The robot vacuum's battery lies behind an opening in its underside, and this door closes it. Measure from the opening's middle: x across, y rearward, z up from the cover's outer face.

The opening is 142 by 58 mm with 3 mm corners, in a cover 2 mm thick. Inside its front edge, 5 mm of depth and 6 mm of height are free, except within 18 mm of the middle, where the caster's well stands. The chassis offers two bosses, 5.4 mm across with pilots for 2.2 mm screws, at x -26 and +35, y +21, ending at z 4.2.

The pack, 133 by 37.5 mm and 410 g, is centred at y -7 with its underside at z 2.1. It can rise 0.6 mm before it meets its bay's roof. On a door sill the whole robot, 40 N, may rest on the door.

The door carries a 97 by 36 mm rating label and leaves nothing standing proud. Owners open it to change the battery. We need 50,000 a year.

The door has to hold up a 4 N pack, take 40 N from below and open with a screwdriver. A flat ABS moulding 2 mm thick does this, because the pack lies just above it: after bending by 0.7 mm, the door passes a sill's push through the pack to the bay's roof.

Two tongues, 14 mm wide and 1.4 thick, reach 2.5 mm behind the cover's front edge, so only the rear needs screws. The door goes in tilted, tongues first. Its edges therefore slope by 8 degrees, and the gap is 0.3 mm at the inner face.

At the screws the door rises to z 4.2 and bears on the bosses. The heads sit 2.6 mm deep, which puts a 1.8 mm head 0.8 below the surface and leaves 1.6 mm under it. The label lies in a recess of 98 by 37 mm, only 0.25 deep, so 1.75 mm of wall remains.

CAD program (CadQuery, mm):

```python
"""Battery door, in the robot's coordinates: the opening's middle is at x 0, y -79, and the cover's outer face at z 10."""

import cadquery as cq

WALL = 2
SCREWS = {2.2: (4.2, 1.8, 1.75, 2.5), 2.9: (5.5, 2.4, 2.3, 3.3), 2: (4, 1.6, 2, 2.3), 2.5: (5, 2.1, 2.5, 2.8)}  # size: head, its height, pilot, clearance
BELLY_Z = 10
DOOR_X, DOOR_Y, DOOR_SCREWS, DOOR_SEAT = 71, (-108, -50), [(-26, -58), (35, -58)], 12.6


def discs(d, z0, z1, draft=0):
    """Discs at the door's screws, from z0 up to z1; they narrow on the way by the draft."""
    return (
        cq.Workplane("XY", origin=(0, 0, z0))
        .pushPoints(DOOR_SCREWS)
        .circle(d / 2)
        .extrude(z1 - z0, taper=draft)
    )


top = BELLY_Z + WALL
middle = (DOOR_Y[0] + DOOR_Y[1]) / 2

# the panel narrows towards its outer face
outline = (
    cq.Sketch()
    .rect(2 * (DOOR_X - 0.3), DOOR_Y[1] - DOOR_Y[0] - 0.6)
    .vertices()
    .fillet(2.7)
)
panel = (
    cq.Workplane(cq.Plane(origin=(0, middle, top), xDir=(1, 0, 0), normal=(0, 0, -1)))
    .placeSketch(outline)
    .extrude(WALL, taper=8)
)

tongues = (
    cq.Workplane("XY", origin=(0, DOOR_Y[0], top))
    .pushPoints([(-43, 0), (43, 0)])
    .rect(14, 5)
    .extrude(1.4)
)

# seat of the rating label
label = (
    cq.Workplane("XY", origin=(1, -85.5, BELLY_Z))
    .rect(98, 37)
    .extrude(0.25)
    .edges("|Z")
    .fillet(1.5)
)

door = (
    panel
    .union(tongues)
    .union(discs(8.4, top, DOOR_SEAT + 1.6, 2))
    .cut(discs(5, BELLY_Z, DOOR_SEAT, 2))
    .cut(discs(SCREWS[2.2][3], DOOR_SEAT, DOOR_SEAT + 1.6))
    .cut(label)
)

result = door
```
